A servo motor's stator needs a magnetic return ring round a star of twelve teeth, built from sheets to a length of 165 mm; at 330 sheets a motor that is 990,000 a year. From the motor's axis, each tooth ends in a flat seat 15 mm wide at 74.01 mm, topped by a dovetail 7 mm wide at its neck, 8.5 at its tip and 2 high, and coils and insulation reach 14.3 mm to each side of the tooth's middle, out to 74 mm. The ring goes on endwise at 150 °C, must sit tight on the seats when cold, and is then gripped by an aluminium housing bored to 165 mm that must still hold it at 110 °C. A gripper has to find the ring's angle, and an earth screw's tip needs about 1 mm of room at one place on top.

This quantity calls for a progressive die and 0.5 mm M400-50A sheet. The outside is 165.25 mm: of the 0.25 mm grip in the housing, 0.17 goes by 110 °C and 0.08 remains.

Inside are twelve flats at 74 mm, so only the seats bear, 0.01 mm tight. The notches clear the dovetails by 0.15 mm at flanks and tip; a dovetail that also bore would fight the seats. At 150 °C the ring's 74 mm radius grows by 74 × 11.5e-6 × 130 = 0.11 mm, which frees the seats by 0.1 mm. The flats are 28.6 mm wide, to cover coil and insulation.

A groove 7 mm wide and about 1 mm deep in the outside shows the gripper the angle. It lies behind a notch and leaves 5.3 mm of steel there. A few sheets stacked half a turn round bring the same groove to the top, where it makes room for the screw's tip, so one die serves both.

CAD program (FreeCAD, mm):

```python
"""Stator lamination. The yoke ring."""

import FreeCAD as App
import Part
from FreeCAD import Vector

SHEET_T = 0.5
STATOR_D = 165
STATOR_SHRINK = 0.25  # the frame outgrows the stack by 0.17 at 110 C; what is left still carries the heat and over 1,000 N m
TEETH, TOOTH_W, SLOT_FLOOR = 12, 15, 74
DOVETAIL_NECK = 7
DOVETAIL_W = 8.5
DOVETAIL_H = 2
DOVETAIL_PLAY = 0.15  # at flanks and tip: only the seats bear, and the yoke at 150 C passes the star with 0.1 all round
INDEX_W, INDEX_DEEP = 7, 1  # a groove along the yoke's underside clocks it in the gripper
LINER_T = 1
COIL_PLAY = 0.2
WIRE_W = 5.6
TOOTH_PITCH = 360 / TEETH
COIL_R = TOOTH_W / 2 + LINER_T + COIL_PLAY + WIRE_W / 2


def on_tooth(k, outward, sideways):
    return App.Rotation(Vector(0, 0, 1), k * TOOTH_PITCH).multVec(Vector(outward, sideways, 0))


def slot_outline(flank):
    """The slot that follows the first tooth, from the corners of that tooth's flank."""
    return [*flank, *((p.x, p.y) for p in (on_tooth(1, u, -t) for u, t in flank[::-1]))]


def dovetail(seat, play=0):
    neck, high, spread = DOVETAIL_NECK / 2 + play, DOVETAIL_H + play, (DOVETAIL_W - DOVETAIL_NECK) / 2 / DOVETAIL_H
    return [(seat, neck), (seat + high, neck + spread * high)]


SLOT_HEEL = (SLOT_FLOOR, COIL_R + WIRE_W / 2)


def all_teeth(flank):
    return [on_tooth(k, u, t) for k in range(TEETH) for u, t in slot_outline(flank[::-1])]


sheet = Part.makeCylinder((STATOR_D + STATOR_SHRINK) / 2, SHEET_T)

corners = all_teeth([SLOT_HEEL, *dovetail(SLOT_FLOOR, DOVETAIL_PLAY)])
opening = Part.Face(Part.makePolygon(corners + corners[:1])).extrude(Vector(0, 0, SHEET_T))
sheet = sheet.cut(opening)

groove = Part.makeBox(INDEX_W, 2 * INDEX_DEEP, SHEET_T, Vector(-INDEX_W / 2, -STATOR_D / 2 - INDEX_DEEP, 0))
groove = groove.makeFillet(0.4, [e for e in groove.Edges if e.BoundBox.ZLength > SHEET_T / 2])
sheet = sheet.cut(groove)

result = sheet
Part.show(result)
```
